Joins a gear motor to the worm shaft that it drives, end to end, in a closed dry room. Distances in mm from the motor's face.
- Motor shaft: 8 across, ends at 22, with a flat 7 over the last 16. A boss 25 across stands 2.5 high round it.
- Worm shaft: 11.8 across, ending in a tang 5 thick from 24.8 to 33.8.
- The two shafts may be slightly out of line.
- Room: a bore of 20 from 3 to 14, then 24 as far as a wall at 34.4.
- Peak torque 3.2 N m, in both directions.
- It is fixed to the motor first, with a hexagon key from the side; the worm shaft is then met blind, by pushing the motor home.
- 600 a year.

A blind joint calls for something that simply slides together, so the far end has a slot for the tang. It is 5.3 wide: the 0.3 of play takes up the misalignment. It is 9 deep, which leaves 0.8 mm free at the tang's end.

The other end is reamed to 8.02 and held by an M5 set screw on the shaft's flat. The screw stands 19 mm from the motor's face, beyond the narrow bore that ends at 14, so a key still reaches it once the motor is in its housing.

The coupling is 19 across, which clears the 20 bore by half a millimetre all round and gives the set screw 5.5 mm of wall. It is 29 long, from 4 to 33, clear of the motor's boss and the end wall. Stainless 303 turns and taps easily from bar.

CAD program (build123d, mm):

```python
"""Motor coupling. z counts from its motor end, which stands 4 mm from the motor's face, and rises toward the worm shaft."""

import math
from build123d import *

TANG_T = 5
TANG_PLAY = 0.3
TANG_L = 9
COUPLING_D, COUPLING_L, COUPLING_SCREW_Z = 19, 29, 15
MOTOR_42 = dict(d=42, gear=50, can=67, shaft=8, out=22, flat=7, cut=16, boss=25, boss_h=2.5, pcd=32, thread=4, deep=8)
UP = (Align.CENTER, Align.CENTER, Align.MIN)
DOWN = (Align.CENTER, Align.CENTER, Align.MAX)
COUPLING_OUT = [(COUPLING_D - 1, 0), (COUPLING_D, 0.8), (COUPLING_D, COUPLING_L - 0.5), (COUPLING_D - 1, COUPLING_L)]


def polar(r, angle):
    return r * math.cos(math.radians(angle)), r * math.sin(math.radians(angle))


def half_section(outside, inside=None):
    """Half of a turned piece's section, from outlines of (diameter, z)."""
    inside = inside or [(0, outside[0][1]), (0, outside[-1][1])]
    with BuildSketch(Plane.XZ) as section:
        Polygon(*[(d / 2, z) for d, z in outside + inside[::-1]], align=None)
    return section.sketch


def radial(angle, r, z):
    """A place on a round piece, its z pointing outward."""
    return Plane((*polar(r, angle), z), x_dir=(0, 0, 1), z_dir=(*polar(1, angle), 0)).location


with BuildPart() as coupling:
    revolve(half_section(COUPLING_OUT), Axis.Z)
    Hole(MOTOR_42["shaft"] / 2 + 0.01)
    with Locations((0, 0, COUPLING_L)):  # slot for the worm's tang
        Box(COUPLING_D + 2, TANG_T + TANG_PLAY, TANG_L, align=DOWN, mode=Mode.SUBTRACT)
    with Locations(radial(0, 0, COUPLING_SCREW_Z)):
        Cylinder(5 / 2, COUPLING_D, align=UP, mode=Mode.SUBTRACT)

result = coupling.part
```
